- Holds two wound rings in place while resin is cast round them, and stays inside.
- Datum: centre of its underside; x along the rings' common axis, which is 74 mm up.
- Stands on four inserts on 140 x 60 mm: collars 24 mm across, with knurled spigots 20 mm across and 3 mm high. The knurl, drawn plain, bites 0.3 mm more.
- Rings: 139 mm outside, about 3.5 and 1.5 kg, centred at x -22.5 and +37.5, cores 55 and 25 mm wide. Each is taped down over two packers, 2 mm thick and 10 mm wide.
- An earth wire, 1.6 mm, runs at y ±38.3, 5.5 mm up. Earth straps come down outside y ±54 at 23 mm up.
- Resin must reach the rings from below. 6,000 a year.

Five kilos of ring need little strength but an exact seat. A 2 mm galvanised sheet, pierced, blanked and bent in press tools, gives that cheaply.

Each ring lies in a pair of arms bent up at 40°, so it centres itself. The arms are as wide as the cores and touch the packers at a tangent. They run 8 mm past that point, to back the packer fully, and stop short of the earth straps. Their undersides clear the earth wire by about 2.8 mm.

The inserts pass through ears at both ends, 92 mm across, which keeps the holes away from the bends. The holes are 19.9 mm, a press fit on the spigots. Down the middle a slot of 110 x 22 mm lets resin up under the rings.

CAD program (build123d, mm):

```python
"""Cradle."""

from math import cos, radians, sin
from build123d import *

PLATE_T = 5
FIX_X = 140
FIX_Y = 60
COLLAR_H = 5
SPIGOT_D = 20
CORE_OD = 125
PROTECT_W = 55
METER_W = 25
CUSHION_T = 1
CASE_T = 1.5
WRAP_T = 1.5
COIL_T = 3
COIL_HEAP = 1
AXIS_Z, RING_GAP = 84, 4
CASED = CUSHION_T + CASE_T
WRAPPED = CASED + COIL_T + WRAP_T
COVER = WRAPPED + COIL_HEAP
RING_R = CORE_OD / 2 + WRAPPED
PROTECT_X, METER_X = -(METER_W + RING_GAP) / 2 - COVER, (PROTECT_W + RING_GAP) / 2 + COVER
CRADLE_T, CRADLE_BEND, CRADLE_R, SEAT_ANGLE, SEAT_OVER = 2, 2, 1, 40, 8
EAR_L, EAR_W, SPINE_W, VENT_L, VENT_W, KNURL_FIT = 30, 92, 42, 110, 22, 0.1
PACKER_T = 2
CRADLE_Z = PLATE_T + COLLAR_H
SEAT, SEAT_R = radians(SEAT_ANGLE), RING_R + PACKER_T
SEAT_RUN = (AXIS_Z - SEAT_R * cos(SEAT) - CRADLE_Z - CRADLE_T) / sin(SEAT)
SEAT_Y = SEAT_R * sin(SEAT) - SEAT_RUN * cos(SEAT)
ARMS = [(PROTECT_X, PROTECT_W), (METER_X, METER_W)]

arm = SEAT_RUN + SEAT_OVER
tip_y, tip_z = SEAT_Y + arm * cos(SEAT), CRADLE_T + arm * sin(SEAT)
with BuildPart() as cradle:
    with BuildSketch():
        Rectangle(FIX_X, SPINE_W)
        with GridLocations(FIX_X, 0, 2, 1):
            Rectangle(EAR_L, EAR_W)
    extrude(amount=CRADLE_T)
    for x, width in ARMS:
        with BuildSketch(Plane.YZ.offset(x)):
            with BuildLine():
                FilletPolyline((-tip_y, tip_z), (-SEAT_Y, CRADLE_T), (SEAT_Y, CRADLE_T), (tip_y, tip_z), radius=CRADLE_BEND)
                offset(amount=CRADLE_T, side=Side.RIGHT)
            make_face()
        extrude(amount=width / 2, both=True)
    corners = [edge for edge in cradle.edges().filter_by(GeomType.LINE) if abs(edge.length - CRADLE_T) < 0.001]
    fillet(corners, CRADLE_R)
    with BuildSketch():
        SlotOverall(VENT_L, VENT_W)  # lets the resin through
        with GridLocations(FIX_X, FIX_Y, 2, 2):
            Circle((SPIGOT_D - KNURL_FIT) / 2)
    extrude(amount=CRADLE_T, mode=Mode.SUBTRACT)

result = cradle.part
```
